Design the front body cover of a rental disinfection robot. Heights are from the floor, x from the middle.

It runs from 229 to 1,100 mm. The face lies 241 mm ahead of the body's centre, bowed to a 1,500 mm radius, and turns into 110 mm corners, where it meets the side covers at x ±210. Lugs on two decks, at heights 246 and 1,079, hold its inside at x ±133.

It must leave free:
- corner lamps, bare UV-C tubes with their axes 33 mm from the cover's edges: beyond x ±175.5, heights 258 to 1,064
- a light frame: 184 mm wide at 1,001, 226 mm at the top edge
- a sensor slit below it, 11 mm wide, down to 925
- a camera bezel, 75.4 × 28.4 mm with round ends, at 524

Beds bump it, and it is wiped with disinfectant daily. Someone may push on it between the decks. 200 a year, replaceable by itself.

At 200 a year a cover 871 mm high does not pay for an injection mould, so it is vacuum-formed from ABS over a one-sided tool, nominally 3 mm thick, and routed. ABS is tough against bumps, but UV-C makes it brittle, and the edges of the lamp openings lie only 33 mm from the tubes' axes. Bare, they would lose that toughness, so I cover these cut edges and the 15 mm of the inside next to them with aluminium foil tape, which stops UV-C. One strip 18 mm wide, folded round the inner edge, does both; at about 0.1 mm thick it needs no room in the shape. Daily wiping reaches its outer edge, so the tape is looked over at each change of tubes and renewed where it has lifted.

A gently bowed sheet held only at two decks, 833 mm apart, would give under a push. I raise a panel by 7 mm over most of the height: about 220 mm wide on its crown, reaching up to 913 mm, with its upper corners cut off. Its flanks slope at 35° and the crown's edge is rounded to 8 mm, so the hot sheet draws over them without thinning sharply.

The panel ends below the sensor slit, so slit and light frame lie on the plain bow. The camera's opening is in the crown, 76 × 29 mm, with 0.3 mm round its bezel.

The lamp openings are cut out to the shell's edges, leaving a strip above and below that carries on to the seam.

The part in CadQuery (millimetres):

```python
"""Front shell."""

import math
import cadquery as cq

WALL = 3
FORMED_R = 8
BODY = (248, 241, 1500, 110)
BODY_Z = 229
BODY_TOP = 1100
SEAM_GAP = 0.3
ROUTED_R = 3.5
PANEL_HALF, PANEL_TOP, PANEL_CUT, PANEL_RISE, PANEL_SLOPE, PANEL_R = 105, 913, 42, 7, 35, 10
GUIDE_TOP_HALF = 113
GUIDE_FOOT_HALF = 92
GUIDE_Z = 1001
GUIDE_R = 12
SLIT_W, SLIT_Z = 11, 925
OVAL_W = 72
OVAL_H = 25
OVAL_Z = 524
LAMP_Z, LAMP_TOP, LAMP_ANGLE, LAMP_OPENING = 258, 1064, 40, 64
UP = (0, 0, 1)


def tan(degrees):
    return math.tan(math.radians(degrees))


def trapezoid(foot_half, top_half, z, top, r, over=0.0):
    """A trapezoid seen from the front, drawn on past its top by over."""
    lean = (top_half - foot_half) / (top - z)
    end_half = top_half + lean * over
    points = [(-foot_half, z), (foot_half, z), (end_half, top + over), (-end_half, top + over)]
    return cq.Sketch().polygon(points + points[:1]).vertices("<Y").fillet(r)


def corner(plan):
    """The centre of a plan's corner arc."""
    half_x, half_y, bow, r = plan
    a, b = cq.Vector(half_x - bow, 0, 0), cq.Vector(0, half_y - bow, 0)
    reach = math.sqrt((bow - r) ** 2 - (b - a).Length ** 2 / 4)
    return (a + b) * 0.5 + cq.Vector(*UP).cross(b - a).normalized() * reach


def bowed(plan, z=0, inset=0):
    """The outline of a plan at height z: four bowed sides and four round corners."""
    half_x, half_y, bow, r = plan
    c = corner(plan)
    to_side = (c - cq.Vector(half_x - bow, 0, 0)).normalized()
    to_end = (c - cq.Vector(0, half_y - bow, 0)).normalized()
    side, mid, end = (c + way * (r - inset) for way in (to_side, (to_side + to_end).normalized(), to_end))
    flip = lambda p, sx, sy: (sx * p.x, sy * p.y)
    outline = cq.Workplane("XY", origin=(0, 0, z)).moveTo(*flip(side, 1, -1))
    for s in (1, -1):
        outline = (
            outline.threePointArc((s * (half_x - inset), 0), flip(side, s, s))
            .threePointArc(flip(mid, s, s), flip(end, s, s))
            .threePointArc((0, s * (half_y - inset)), flip(end, -s, s))
            .threePointArc(flip(mid, -s, s), flip(side, -s, s))
        )
    return outline.close()


def panel_outline(grow):
    """The raised panel seen from the front, grown by grow at its sides and top."""
    half, top, cut = PANEL_HALF + grow, PANEL_TOP + grow, PANEL_CUT + grow * (2 - math.sqrt(2))
    points = [(-half, 0), (half, 0), (half, top - cut), (half - cut, top), (cut - half, top), (-half, top - cut)]
    return cq.Sketch().polygon(points + points[:1]).vertices("not <Y").fillet(PANEL_R + grow)


def front_form(plan, inset):
    """The solid under the front shell's face, with its raised panel."""
    sunk = 12
    grow = (sunk + PANEL_RISE) / tan(PANEL_SLOPE) - inset / math.sin(math.radians(PANEL_SLOPE))
    panel = (
        cq.Workplane("XY")
        .workplane(offset=plan[1] - sunk)
        .placeSketch(panel_outline(grow))
        .extrude(sunk + PANEL_RISE + 1, taper=90 - PANEL_SLOPE)
        .rotate((0, 0, 0), (1, 0, 0), 90)
        .intersect(bowed(plan, BODY_Z - 40, inset - PANEL_RISE).extrude(BODY_TOP))
        .faces("<Y")
        .edges("not <Z")
        .fillet(FORMED_R - inset)
    )
    return bowed(plan, BODY_Z - 40, inset).extrude(BODY_TOP - BODY_Z + 80).union(panel)


def seam(plan):
    """Where two shells meet, in the middle of a corner."""
    return corner(plan) + cq.Vector(1, 1, 0) * (plan[3] * math.sqrt(0.5))


def lamp_edge(plan):
    """How far from a shell's middle the lamp openings begin."""
    return corner(plan).x + plan[3] * math.sin(math.radians(LAMP_ANGLE) - math.asin(LAMP_OPENING / 2 / plan[3]))


def routed(width, z0, z1, x=0):
    """A cutter for a rectangular opening with round corners, through the front."""
    return (
        cq.Workplane("XY")
        .box(width, 300, z1 - z0)
        .edges("|Y")
        .fillet(ROUTED_R)
        .translate((x, -150, (z0 + z1) / 2))
    )


def plain_shell(form, plan):
    """A shell from seam to seam, with its share of two lamp openings."""
    span = (
        cq.Workplane("XY", origin=(0, -seam(plan).y - SEAM_GAP - 50, BODY_Z))
        .box(2 * (seam(plan).x - 3 * SEAM_GAP), 100, BODY_TOP - BODY_Z, centered=(True, True, False))
    )
    # Aluminium foil tape shields the lamp openings' cut edges, and 15 mm of the inside next to them, from UV-C.
    lamp_x = lamp_edge(plan) + 30
    return (
        form(plan, 0)
        .cut(form(plan, WALL))
        .intersect(span)
        .cut(routed(60, LAMP_Z, LAMP_TOP, lamp_x))
        .cut(routed(60, LAMP_Z, LAMP_TOP, -lamp_x))
    )


guide_outline = trapezoid(GUIDE_FOOT_HALF, GUIDE_TOP_HALF, GUIDE_Z, BODY_TOP, GUIDE_R, over=10)

result = (
    plain_shell(front_form, BODY)
    .cut(cq.Workplane("XZ").placeSketch(guide_outline).extrude(300))
    .cut(routed(SLIT_W, SLIT_Z, GUIDE_Z + 10))
    .cut(cq.Workplane("XZ").center(0, OVAL_Z).slot2D(OVAL_W + 4, OVAL_H + 4).extrude(300))
)
```
